- Job: the lower floor of a small walking robot's body. It holds the two servos that turn the legs.
- Datum: deck centre, x to the rear, y to the right.
- Servos: cases 40 × 20 mm, centred at (0, ±28), long side along x, shafts down, ears under the deck. Ear holes for M3 on 48 × 10 mm. A sleeved lead, 3.8 mm wide, leaves each rear end.
- Side walls: inner faces at y = ±46.5, 3 mm thick. Each has a 24.3 × 3.3 mm slot at x = 0 and 3.4 mm holes at x = ±32.5, level with the deck.
- Two cross members stand on it at x = ±32.5, with tenons 30 × 3 mm, 3 mm deep.
- End plates: inner faces at x = ±57. Two servo leads from below rise behind the deck, and a 2.5 mm cable tie must take their pull.
- Load: 5.4 N up through one servo, and 0.32 N·m of twist.
- 20 a year, dry rooms.

The deck is a flat plate full of openings, so I laser-cut it from 3 mm birch plywood. At 90 × 93 mm it fills the width between the walls and leaves 12 mm behind it for the rising leads.

Each servo window is 41 × 20.5 mm, with a 2.2 × 4.2 mm notch at the rear for the sleeved lead. Between notch and screw hole only 1.5 mm of wood remains. That is enough, because the stall torque puts just 0.32 N·m / 48 mm = 6.7 N on each end of a servo, and two screws share it.

Toward each wall there is one 24 mm tab between two T-slots for M3 nuts, so the walls can be unscrewed. Two mortises take the cross members.

In the rear edge I cut an 8 mm wide tongue with a 10 mm head. The cable tie slips in over the head from behind and can't slide off when a lead is pulled.

The model, in CadQuery:

```python
"""Hip deck."""

import cadquery as cq

PLY = 3                              # body
PLAY = 0.3                           # of a tab in its slot
LEAD_IN = 0.8                        # chamfer on the corners of every tab
M3_HOLE = 3.4
T_SLOT_DEPTH, T_SLOT_W = 10, 3.3     # takes an M3 x 12 through one sheet
T_NUT_AT = 3.5                       # from the sheet's edge to the nut
T_NUT_POCKET = (2.3, 5.7)            # an ISO 4032 M3 nut is pressed in, and can't turn
T_NIB_GAP, T_NIB_R = 5.2, 1          # two nibs crush on the nut's flats and keep it until its screw comes
SERVO_WINDOW = (41, 20.5)            # for a standard-size case, which is up to 40.6 long
EAR_PITCH = (48, 10)
LEAD_NOTCH = (2.2, 4.2)              # lets the sleeve and the folded lead through a window
HIP_SPAN = 56
WALL_PITCH = 96
INSIDE = WALL_PITCH - PLY
DECK_L = 90
DECK_TAB, DECK_SCREW_PITCH = 24, 65
CROSS_TENON = 30
TONGUE, TONGUE_HEAD = (7.5, 8), (2.5, 10)
TONGUE_NOTCH = 4                     # on each side; the tie slips in over the head


def plate(length, width, x=None):
    """A piece of sheet, centred on the origin or running along +x from x."""
    if x is None:
        return cq.Workplane().box(length, width, PLY, centered=(True, True, False))
    return cq.Workplane().box(length, width, PLY, centered=(False, True, False)).translate((x, 0, 0))


def t_slot():
    """Channel for an M3 screw and pocket for its nut, running along +x from a sheet's edge."""
    nibs = (
        cq.Workplane(origin=(T_NUT_AT + T_NUT_POCKET[0] / 2, 0, 0))
        .rarray(1, T_NIB_GAP + 2 * T_NIB_R, 1, 2)
        .circle(T_NIB_R)
        .extrude(PLY)
    )
    pocket = plate(*T_NUT_POCKET, x=T_NUT_AT).cut(nibs)
    return plate(T_SLOT_DEPTH, T_SLOT_W, x=0).union(pocket)


def tab_strip(width, height):
    """A strip that ends in tabs, with a lead-in at each corner."""
    return plate(width, height).edges("|Z").chamfer(LEAD_IN)


def deck_outline():
    """A tab between two T-slots toward each wall, and a mortise for each cross member."""
    slot, tabs = t_slot().translate((-INSIDE / 2, 0, 0)), tab_strip(DECK_TAB, INSIDE + 2 * PLY)
    deck = plate(DECK_L, INSIDE).union(tabs)
    for x in (-DECK_SCREW_PITCH / 2, DECK_SCREW_PITCH / 2):
        deck = deck.cut(plate(PLY + PLAY, CROSS_TENON + PLAY).translate((x, 0, 0)))
        for angle in (90, 270):
            deck = deck.cut(slot.rotate((0, 0, 0), (0, 0, 1), angle).translate((x, 0, 0)))
    return deck


def servo_window():
    """For a standard servo whose shaft and lead lie toward +x."""
    return plate(*SERVO_WINDOW).union(plate(*LEAD_NOTCH, x=SERVO_WINDOW[0] / 2))


deck, window = deck_outline(), servo_window()
ears = cq.Workplane().rarray(*EAR_PITCH, 2, 2).circle(M3_HOLE / 2).extrude(PLY)
for y in (-HIP_SPAN / 2, HIP_SPAN / 2):              # the hip servos hang in these windows
    deck = deck.cut(window.translate((0, y, 0))).cut(ears.translate((0, y, 0)))

# tongue for the ankle leads' tie
notch = plate(TONGUE[0], TONGUE[1] + 2 * TONGUE_NOTCH, x=DECK_L / 2 - TONGUE[0])
head = plate(*TONGUE_HEAD, x=DECK_L / 2 - TONGUE_HEAD[0]).edges("|Z").fillet(1)
tongue = plate(*TONGUE, x=DECK_L / 2 - TONGUE[0]).union(head)

result = deck.cut(notch).union(tongue)
```
